I need the outlet pipe for a generator's muffler. Measure from the muffler's outer rim.

The end plate is 1.21 mm sheet steel, set back inside the rim with its outer face 8.8 mm in, and has a 28.8 mm hole for the pipe. Behind it is a chamber that ends at a baffle 97.8 mm in from the rim. A bought spark screen caps the open end: it slips 14 mm over a 28.6 mm pipe and is held by one 4.2 mm tapping screw from above, 7 mm from the pipe's end. The screen comes off for cleaning, so it must clear the rim. Nothing may stick out past the frame, 34.7 mm beyond the rim.

The gas is hot, the engine shakes, and the outside gets rained on. 30,000 a year.

A sawn length of stock steel tube does this, 28.6 mm across with a 1.5 mm wall in S235. It fits both the plate's hole and the screen, and it welds to the plate.

I make it 70 mm long. It stands 18 mm past the rim, so the screen's 14 mm skirt stays 4 mm clear of the rim and the whole outlet stays well inside the frame's line. The other end reaches 42 mm into the chamber. That leaves about 46 mm to the baffle, far more than the 25.6 mm bore needs to breathe freely.

The only other work is one 3.3 mm hole, drilled 7 mm from the end through the upper wall, for the screen's tapping screw to cut its thread. Heat-resistant paint goes on after welding.

The model, in CadQuery:

```python
"""Tail pipe. z = 0 is its inner end, 52 mm inside the muffler's rim; z points outward and y is up."""

import cadquery as cq

TUBE_WALL = 1.5
PIPE = 28.575

TAIL_PIPE_L = 70
SCREEN_SCREW = 7


def make_pipe(length):
    return cq.Workplane("XY").circle(PIPE / 2).circle(PIPE / 2 - TUBE_WALL).extrude(length)


screw_hole = (
    cq.Workplane("XZ", origin=(0, 0, TAIL_PIPE_L - SCREEN_SCREW))
    .circle(3.3 / 2)
    .extrude(-PIPE)
)

result = make_pipe(TAIL_PIPE_L).cut(screw_hole)
```
